This is the armour panel between an exoskeleton's breast cover and the wearer's right armpit, hiding a 16 mm rib tube. It should look faceted.

The datum is the centre of the breast cover's face: x toward the wearer's right, y up, z forward, in mm.

- The breast cover's side is at x = 58.
- The inner edge is clamped between a steel plate at z = −45 and the breast cover's two bosses, which end at z = −41. M5 screws pass at (41, ±45).
- The outer part is held from the front by an M5 × 30 screw in a 5 mm thick tapped tab at (159, 91, −103), which faces along (0.74, −0.36, 0.57).
- The rib's axis runs from (52, −22, −58) to (181, 109, −144).

Expect pushes by hand. We build two a year.

The rib falls back at about 34° from the breast cover, so the panel's main face is turned back 36° and runs almost parallel to it. Seven triangles fold down from that face to make the faceted edge. The panel is about 204 by 260 mm.

With this shape, a foot underneath and only two a year, printing in PA12 powder is the obvious process. The facets are 3 mm thick measured square to the main face, which leaves about 2 mm through the steepest one.

A 2 mm web drops beside the breast cover to a foot 4 mm thick. That fills the space between plate and bosses exactly, so the breast cover's own screws clamp it and no extra ones are needed there.

At the outer fixing a 16 mm boss stands on the tab. The screw grips 25 mm of it, which leaves 5 mm of thread for the tab, and an 11 mm counterbore takes the head. It doesn't sink it: the boss ends at 26 mm, so the counterbore is only 1 mm deep, and a button head 2.75 mm high stands 1.75 mm out of it. The boss itself stands 7 to 11 mm out of the sloping panel. A boss 2 mm longer would sink the head.

The part in build123d (millimetres):

```python
"""Right chest wing: the left one is built, then mirrored.

The origin is at (59, 0, 0) from the brief's datum. x runs outward along the main face, which is turned back 36 degrees, y points down, and z points forward, square to that face."""

import math
from collections import namedtuple
from build123d import *

X, Y, Z = Vector(1, 0, 0), Vector(0, 1, 0), Vector(0, 0, 1)


def leaning(origin, angle):
    """A plane that faces forward, its top leaning back by angle."""
    return Plane(origin, x_dir=X, z_dir=(-Y).rotate(Axis.X, -angle))


def on(plane, u, v, w=0):
    """The point at u, v in a plane, w above it."""
    return plane.from_local_coords((u, v, w))


def shifted(plane, u, v, w=0):
    return Plane(on(plane, u, v, w), x_dir=plane.x_dir, z_dir=plane.z_dir)


def facing(origin, normal, toward=None):
    """A plane with that normal, its x as near to toward as it can be."""
    normal = Vector(normal).normalized()
    toward = Vector(toward or (Y if abs(normal.X) > 0.9 else X))
    return Plane(origin, x_dir=toward - normal * toward.dot(normal), z_dir=normal)


def lapped(path, leg, along, normal, toward, lift):
    """The plane of a plate that lies on one straight of a tube, lift from its axis; x points across the tube."""
    run = (path[leg + 1] - path[leg]).normalized()
    normal = facing(path[leg], run, normal).x_dir
    across = run.cross(normal)
    return Plane(path[leg] + run * along + normal * lift, x_dir=across * math.copysign(1, across.dot(Vector(toward))), z_dir=normal)


def both(*half):
    """A row of points or corners, followed by its mirror image in x."""
    return [*half, *((-x, *rest) for x, *rest in reversed(half))]


Tube = namedtuple("Tube", "d wall bend")
LIGHT_TUBE = Tube(16, 1.5, 32)
LIGHT_R = LIGHT_TUBE.d / 2
HEAVY = 8
PLATE = 5
WALL = 2
CLEAR = {3: 3.4, 4: 4.5, 5: 5.5, 6: 6.6, 8: 9}
COVER_BOSS = 14
HEAD_ROOM = 11
Tab = namedtuple("Tab", "thick reach radius thread")
COVER_TAB = Tab(PLATE, 22, 7, 5)
LOWER_BACK = Vector(0, 155, 1290)


def tab_on(path, tube, tab, leg, along, normal, toward):
    """The free face of a tab that is welded on a tube, at its tapped hole."""
    return shifted(lapped(path, leg, along, normal, toward, tube.d / 2 + tab.thick), tab.reach, 0)


CHEST = leaning((0, -268, 1231), 20)  # face of the breast cover
BREAST_WIDTH = 116
STERNUM_DEPTH = 45
BREAST_SCREWS = both((41, -45), (41, 45))
BEHIND_STERNUM = -(STERNUM_DEPTH + PLATE + LIGHT_R)
RIB_Y = LOWER_BACK.Y - HEAVY - LIGHT_R
RIB_PATH = [on(CHEST, 3, -22, BEHIND_STERNUM), on(CHEST, 52, -22, BEHIND_STERNUM), Vector(181, -95, 1284), Vector(181, 60, 1284), Vector(125, RIB_Y, LOWER_BACK.Z), Vector(24, RIB_Y, LOWER_BACK.Z)]
WING_TAB = tab_on(RIB_PATH, LIGHT_TUBE, COVER_TAB, 1, 160, (0.75, -0.65, -0.14), Z)
WING = Plane(on(CHEST, BREAST_WIDTH / 2 + 1, 0), x_dir=X.rotate(Axis((0, 0, 0), CHEST.y_dir), 36), z_dir=CHEST.z_dir.rotate(Axis((0, 0, 0), CHEST.y_dir), 36))  # face of the chest wing
WING_FACE = [(2, -61, 0), (68, -12, 0), (131, 115, 0), (85, 180, 0), (19, 48, 0), (2, 52, 0)]
WING_RIM = [(18, -72, -20), (90, -22, -20), (152, 80, -12), (206, 128, -34), (122, 188, -20)]
WING_BOSS, WING_FOOT = 25, 4


def polygon(points):
    return Face(Wire.make_polygon([Vector(*point) for point in points]))


def rounds(*steps, mode=Mode.ADD):
    """Adds round steps (diameter, from z, to z) to the part being built, at its current locations."""
    for d, start, end in steps:
        with Locations((0, 0, (start + end) / 2)):
            Cylinder(d / 2, abs(end - start), mode=mode)


def bores(*steps):
    rounds(*steps, mode=Mode.SUBTRACT)


def block(x0, x1, y0, y1, z0, z1, mode=Mode.ADD):
    with Locations(((x0 + x1) / 2, (y0 + y1) / 2, (z0 + z1) / 2)):
        Box(abs(x1 - x0), abs(y1 - y0), abs(z1 - z0), mode=mode)


def seen_from(origin, plane):
    """A plane in the frame of a piece whose origin is that point or plane."""
    frame = origin.location if isinstance(origin, Plane) else Pos(origin)
    return Plane(frame.inverse() * plane.location)


def make_left_chest_wing():
    low, knee, outer, top = WING_FACE[:4]
    a, b, c, d, e = WING_RIM
    facets = [WING_FACE, (low, a, b), (low, b, knee), (knee, b, c), (knee, c, outer), (outer, c, d), (outer, d, top), (top, d, e)]
    edge = BREAST_WIDTH / 2 + 1
    with BuildPart() as wing:
        for facet in facets:
            extrude(polygon(facet), amount=WALL + 1, dir=-Z)
        with Locations(seen_from(WING, CHEST)):  # its foot lies under the breast cover's bosses
            block(edge + 2, edge + 2 + WALL, -54, 46, -STERNUM_DEPTH, -4.5)
            block(30, edge + 2 + WALL, -54, 54, -STERNUM_DEPTH, WING_FOOT - STERNUM_DEPTH)
            with Locations(*BREAST_SCREWS[:2]):
                bores((CLEAR[5], -STERNUM_DEPTH, WING_FOOT - STERNUM_DEPTH))
        with Locations(seen_from(WING, WING_TAB)):
            rounds((COVER_BOSS + 2, 0, WING_BOSS + 1))
            bores((CLEAR[5], 0, WING_BOSS), (HEAD_ROOM, WING_BOSS, WING_BOSS + 20))
    return wing.part


result = mirror(make_left_chest_wing(), Plane.XZ)
```
